The floor of a slotting machine's splash tray catches chips and coolant and leads them to two lift-out baskets. Take x from the machine's middle and y from the tray's front. The walls' inner faces are at x = ±977, y = 3 and y = 1547, with a 75 mm chamfer outside the front left corner. Upright coamings, welded on, keep coolant off the machine's base. Their inner faces run at y = 70, at x = ±238 back to y = 1061, then at x = ±323 to the rear wall. The finished tray is slid on from the front, round the base. The baskets, 260 x 180 mm with 15 mm ears on their short sides, hang at x = ±680, y = 1440. Four 40 mm tube legs are welded below, and the enclosure's panels stand on the walls. Chips are raked out by hand. One per machine, 100 a year.

Coolant has to run to the baskets by itself, so the sheet is welded in with a fall of 1.5 % to the rear, 23 mm over its length. It stays flat. All the slope is in how it is set, and the blank is only 0.2 mm longer than the level distance.

It is one laser-cut piece of 3 mm S235, stout enough to weld legs and walls to and to be raked. The cut-out for the base is open at the rear, because the tray could not be slid on otherwise. That leaves two wings, joined at the front by a strip about 67 mm wide. One piece avoids a seam across the wet surface.

The basket openings are 263 x 182 mm, which gives the baskets 1 to 1.5 mm of play a side and leaves floor under their ears. The front corners are rounded by 3 mm to sit in the bends of the front wall.

The model, in build123d:

```python
"""Tray floor."""

import math
from build123d import *

X, Y, Z = Vector(1, 0, 0), Vector(0, 1, 0), Vector(0, 0, 1)
SIDES = (-1, 1)


def about(middle, width):
    return (middle - width / 2, middle + width / 2)


TOOL_Y, THROAT = 670, 400
PLINTH_Z = (15, 188)
BED_X = 230
COLUMN_Y = (TOOL_Y + THROAT, 1560)
COLUMN_FOOT_X = 315
TRAY_SHEET = 3
HALF_W = 980
BACK = 1550
DEPTH = 1860
CHAMFER = 75
TRAY_Z = (PLINTH_Z[1], 410)
TRAY_SEAM = 110
TRAY_FLOOR = TRAY_Z[0] + TRAY_SHEET
TRAY_FALL = 0.015  # the floor falls to the rear, to a chip basket on each side of the column
BASKETS_AT = [(s * 680, 1440) for s in SIDES]
BASKET = (260, 180, 30)
COAMING_GAP = 8
WELL_FRONT = 70
COAMING_X = BED_X + COAMING_GAP
COAMING_STEP = COLUMN_Y[0] - COAMING_GAP - 1
CUT = Mode.SUBTRACT
PLANES = {"x": (Plane.YZ, X), "y": (Plane.XZ, Y), "z": (Plane.XY, Z)}


def outline(*points, r=0):
    with BuildSketch() as sketch:
        with BuildLine():
            Polyline(*points, close=True)
        make_face()
        if r:
            fillet(sketch.vertices(), r)
    return sketch.sketch


def symmetric(*half, middle=0, r=0):
    return outline(*[(middle + u, v) for u, v in half], *[(middle - u, v) for u, v in reversed(half) if u], r=r)


def oblong(u, v, r=0):
    (u0, u1), (v0, v1) = sorted(u), sorted(v)
    return outline((u0, v0), (u1, v0), (u1, v1), (u0, v1), r=r)


def pad(sketch, axis, span, mode=Mode.ADD):
    """Extrudes a sketch over a span of an axis. The sketch lies in (y, z), (x, z) or (x, y)."""
    plane, way = PLANES[axis]
    extrude(sketch.moved(Pos(way * min(span)) * plane.location), amount=max(span) - min(span), dir=way, mode=mode)


COAMING_PATH = [(0, WELL_FRONT), (COAMING_X, WELL_FRONT), (COAMING_X, COAMING_STEP), (COLUMN_FOOT_X + COAMING_GAP, COAMING_STEP)]

t, rear, span = TRAY_SHEET, BACK - TRAY_SHEET, (TRAY_Z[0], TRAY_FLOOR)
corner, front = CHAMFER + t * math.tan(math.radians(22.5)) - t, rear - (rear - t) * math.hypot(1, TRAY_FALL)
with BuildPart() as floor:
    pad(outline((t - HALF_W, front + corner), (corner + t - HALF_W, front), (HALF_W - t, front), (HALF_W - t, rear), (t - HALF_W, rear)), "z", span)
    fillet([e for e in floor.edges().filter_by(Axis.Z) if e.center().Y < TRAY_SEAM], t)
    pad(symmetric(*COAMING_PATH[1:], (COAMING_PATH[-1][0], DEPTH), r=t), "z", span, CUT)
    for x, y in BASKETS_AT:
        pad(oblong(about(x, BASKET[0] + 3), about(y, BASKET[1] + 2), 2), "z", span, CUT)

result = floor.part
```
